Steel posts guide the magnet segments of a pipe sensor ring in and out. Each segment has two posts, 142 mm apart along the robot, one in each end housing. Design the bush they slide in.

- Post: 10 mm pin ISO 2338, unhardened, stroke 22 mm. Folded, its tip lies 45 mm below the housing's outer face.
- Housing: 14 mm reamed bore, 24 mm deep. Tie rods leave the bush 43 mm of depth below its outer face; the thinner post passes beside them.
- A coil spring, 14.2 mm outside, pushes the segment outward and needs a seat round the post at the outer face.
- The distance between the housings varies by a few tenths. This must not bind the posts, yet sideways they must stay close.
- When the segment folds, a hook pulls it 51 mm off its middle; fully out, only 9 mm. The hook's face slopes by 20°, so near the housing's outer face it also pushes the segment along the robot, with 0.36 of the pull. The segment must not jam, even dry with friction 0.25.
- The bush must not turn.
- 120 a year.

Length decides whether the segment jams. A pull F at 51 mm off the middle is resisted by a couple in each of the two bushes, and their friction adds up to 2 × 0.25 × 51/L × F. The hook's push along the robot adds at most 0.25 × 0.36 = 0.09 F. A bush only as long as the housing bore, about 25 mm with its flange, gives 1.02 F from the couple alone and sticks. At 40 mm it is 0.64 F, or 0.73 F with the push, so the bush stands 15 mm out of the bore on the inside and still clears the tie rods. Fully out, only 24 mm of the post is left in the bush, but the hook then pulls 9 mm off the middle, and the friction stays under 0.3 F.

The bore is a slot, 11 × 10.05 mm. Its long way lies along the robot, where it takes up the housings' error. Across, the slot is milled 0.05 mm wider than the post. The press closes it by about 0.02 mm and an m6 pin is up to 0.015 mm over size, so about 0.015 mm of play is left at the least. The slot also lets a segment tip by 1/40, or 1.4°, when folded, and by 1/24, or 2.4°, when fully out.

An 18 mm flange, 1 mm thick, seats the spring. Two flats on it, 16 mm apart, set the slot's direction, and a 0.04 mm press holds it.

Phosphor bronze runs well on hardened pins, but the posts as specified are soft and would score. They must be changed to hardened dowels ISO 8734, 10 × 70, which fit the same holes, before the ring is built. The bush is turned; slot and flats are milled together.

The model, in FreeCAD:

```python
"""Post bush. The flats of its flange, which stands on z = 0, set its slot along the train"""

import FreeCAD as App
import Part
from FreeCAD import Vector

BUSH_FLANGE = (15, 1)
POST_BUSH = (14, 40, 18)
POST_SLOT = (11, 10.05)  # long along the train, so the posts find their bushes and a segment can rock


def turned(points):
    """Revolves a section of (radius, height) points about z."""
    section = [Vector(0, r, z) for r, z in points]
    face = Part.Face(Part.makePolygon(section + section[:1]))
    return face.revolve(Vector(0, 0, 0), Vector(0, 0, 1), 360)


def slot(width, height, z):
    """A face with round ends, long along x."""
    x, r = (width - height) / 2, height / 2
    return Part.Face(Part.Wire([
        Part.LineSegment(Vector(-x, -r, z), Vector(x, -r, z)).toShape(),
        Part.Arc(Vector(x, -r, z), Vector(x + r, 0, z), Vector(x, r, z)).toShape(),
        Part.LineSegment(Vector(x, r, z), Vector(-x, r, z)).toShape(),
        Part.Arc(Vector(-x, r, z), Vector(-x - r, 0, z), Vector(-x, -r, z)).toShape(),
    ]))


outer, length, flange = POST_BUSH
bush = turned([(0, BUSH_FLANGE[1]), (flange / 2, BUSH_FLANGE[1]), (flange / 2, 0), (outer / 2 + 0.02, 0), (outer / 2 + 0.02, BUSH_FLANGE[1] - length + 0.4),
               (outer / 2 - 0.38, BUSH_FLANGE[1] - length), (0, BUSH_FLANGE[1] - length)])
for y in (flange / 2 - 1, 1 - flange / 2 - flange):
    bush = bush.cut(Part.makeBox(2 * flange, flange, BUSH_FLANGE[1], Vector(-flange, y, 0)))
bush = bush.cut(slot(*POST_SLOT, BUSH_FLANGE[1]).extrude(Vector(0, 0, -length)))

result = bush.removeSplitter()
Part.show(result)
```
